In the middle bay of a drone, a floor has to carry the power board and, through four posts from below, a payload that pulls down with 75 N at 3 g. Measured from the bay's centre in mm, the bulkheads are 2.5 thick with their middles at y ±85 and have slots for 20 wide tabs at x ±20; two upright webs, 2 thick, are bonded underneath at x ±51; the posts take M4 screws at (±42, ±42), and the board's standoffs take M3 at (±60, ±55), each with a bonded nut of 9 diameter below. The side walls stand at x ±255, the bay is dry, and 40 are needed a year.

A flat floor with many holes suits laser-cut birch plywood: one cut gives outline, tabs, holes and windows, with no tooling.

- It is 2.5 mm thick, like the bulkheads, and 236 mm wide. Two tabs at each end reach through the bulkheads, with round reliefs at their roots so that the tray seats square.
- Three windows take out weight. They leave two main strips 39 mm wide, from x 33 to 72, and every post, standoff and web lies on these strips.
- If the webs below did nothing, each strip would carry two post loads of 19 N, 42 mm from its ends. At the post hole that gives 783 N mm / 36 mm³ = 22 MPa, which the plywood bears along its face grain. Across it, three-ply birch bears only about 10 MPa, so the tray is cut with the face grain along the strips, in y. The webs make it stiff.
- The M3 holes are 3.4 mm and the M4 holes 4.5 mm, so the bonded nuts and posts can find their places.

The model, in CadQuery:

```python
"""Power tray."""

import cadquery as cq

CORNER = 3.2  # relief at a tab's root
PLATE = 2.5
BAY_Y = 85
TAB = 20
MIDDLE_TABS = (-20, 20)
TRAY_W = 236
POWER_AT = (0, 0)
POWER_BOARD = (130, 120)
BOARD_EDGE = 5
POWER_WINDOWS = ((POWER_AT, (66, 110)), ((-90, 0), (36, 130)), ((90, 0), (36, 130)))
PAYLOAD_HOLES = 84
M3 = 3.4
M4 = 4.5


def grid(size, at=(0, 0)):
    """The four corners of a hole pattern."""
    return [(at[0] + i * size[0] / 2, at[1] + j * size[1] / 2) for i in (-1, 1) for j in (-1, 1)]


def board_holes(size, at=(0, 0)):
    return grid((size[0] - 2 * BOARD_EDGE, size[1] - 2 * BOARD_EDGE), at)


def payload_bolts():
    return grid((PAYLOAD_HOLES, PAYLOAD_HOLES))


front = -BAY_Y
rear = BAY_Y
tabs_x = MIDDLE_TABS
holes = [(board_holes(POWER_BOARD, POWER_AT), M3), (payload_bolts(), M4)]
windows = POWER_WINDOWS

tray = cq.Workplane("XY").rect(TRAY_W, rear - front - PLATE).extrude(PLATE)

# reliefs in the plate's edges, then the tabs between them
reliefs = [
    (x + way * (TAB + CORNER) / 2, y)
    for x in tabs_x
    for y in (front + PLATE / 2, rear - PLATE / 2)
    for way in (-1, 1)
]
tray = tray.cut(cq.Workplane("XY").pushPoints(reliefs).circle(CORNER / 2).extrude(PLATE))
tongues = [(x, y) for x in tabs_x for y in (front, rear)]
tray = tray.union(cq.Workplane("XY").pushPoints(tongues).rect(TAB, PLATE).extrude(PLATE))

for places, d in holes:
    tray = tray.cut(cq.Workplane("XY").pushPoints(places).circle(d / 2).extrude(PLATE))

for at, size in windows:
    tray = tray.cut(
        cq.Workplane("XY").center(*at).rect(*size).extrude(PLATE).edges("|Z").fillet(10)
    )

result = tray
```
